A ball screw moves the ram of a screw fastening robot, and its two fixed bearings sit in a 28 mm bore in the ram's front plate. The part wanted here keeps their outer rings in place, pressing on them through a shim that ends flush with the plate. It may touch the rings only between 24 and 28 mm diameter.

From the screw's axis, the plate has M4 threads, 10 mm deep, at (±15, ±15) mm. A turning spacer of 17 mm diameter passes through the part, and a 22 mm locknut begins 5.2 mm in front of the plate. There is room for 27 mm to each side and 25 mm below the axis. The screw pushes with up to 630 N. We need 300 a year.

The part is a flat clamp, so I cut it by laser from 4 mm S235, tumble it to take off the burrs, and zinc plate it. Nothing on it needs a fit: the bearings are already centred by their bore, and the shim sets how tightly they are nipped.

The 24 mm hole leaves exactly the outer rings' faces covered, and clears the turning spacer by 3.5 mm all round. At 4 mm thick, the cap ends 1.2 mm short of the locknut's full diameter.

Four M4 screws share 630 N, or 158 N each. They stand at 21.2 mm radius and the rings press at about 13 mm, so each corner bends under 158 x 8.2 = 1,300 N mm. On a strip 15 mm wide that is 32 MPa. A 42 mm square with 5 mm corner radii surrounds the screws and stays within the room.

CAD program (build123d, mm):

```python
"""Bearing cap."""

import math
from build123d import *

def four(a, b, b0=0):
    return [(i * a, b0 + j * b) for i in (-1, 1) for j in (-1, 1)]


CENTRE = [(0, 0)]
CLEAR = {3: 3.4, 4: 4.5, 5: 5.5, 6: 6.6, 8: 9, 10: 11}
BEARING_CAP, CAP_BOLTS = (42, 4), four(15, 15)


def top(z, pattern):
    return [Pos(x, y, z) for x, y in pattern]


def drill(spots, d, depth):
    with Locations(*spots):
        Cylinder(d / 2, depth, align=(Align.CENTER, Align.CENTER, Align.MAX), mode=Mode.SUBTRACT)


def outline(corners):
    """A flat shape from its corners; a third number rounds that corner."""
    points = [c[:2] for c in corners]
    clockwise = sum(a[0] * b[1] - a[1] * b[0] for a, b in zip(points, points[1:] + points[:1])) < 0
    with BuildSketch(mode=Mode.PRIVATE) as shape:
        Polygon(*(points[::-1] if clockwise else points), align=None)
        for radius in sorted({c[2] for c in corners if len(c) > 2}):
            fillet([v for v in shape.vertices() if any(c[2:] == (radius,) and math.dist(c[:2], (v.X, v.Y)) < 1e-6 for c in corners)], radius)
    return shape.sketch


def rectangle(x0, x1, y0, y1, r=0):
    return outline([(x, y, r) if r else (x, y) for x, y in ((x0, y0), (x1, y0), (x1, y1), (x0, y1))])


def along_z(shape, z0, z1, mode=Mode.ADD):
    extrude(Plane.XY.offset(z0) * shape, z1 - z0, dir=(0, 0, 1), mode=mode)


side, t = BEARING_CAP
with BuildPart() as cap:
    along_z(rectangle(-side / 2, side / 2, -side / 2, side / 2, 5), 0, t)
    drill(top(t, CENTRE), 24, t)
    drill(top(t, CAP_BOLTS), CLEAR[4], t)

result = cap.part
```
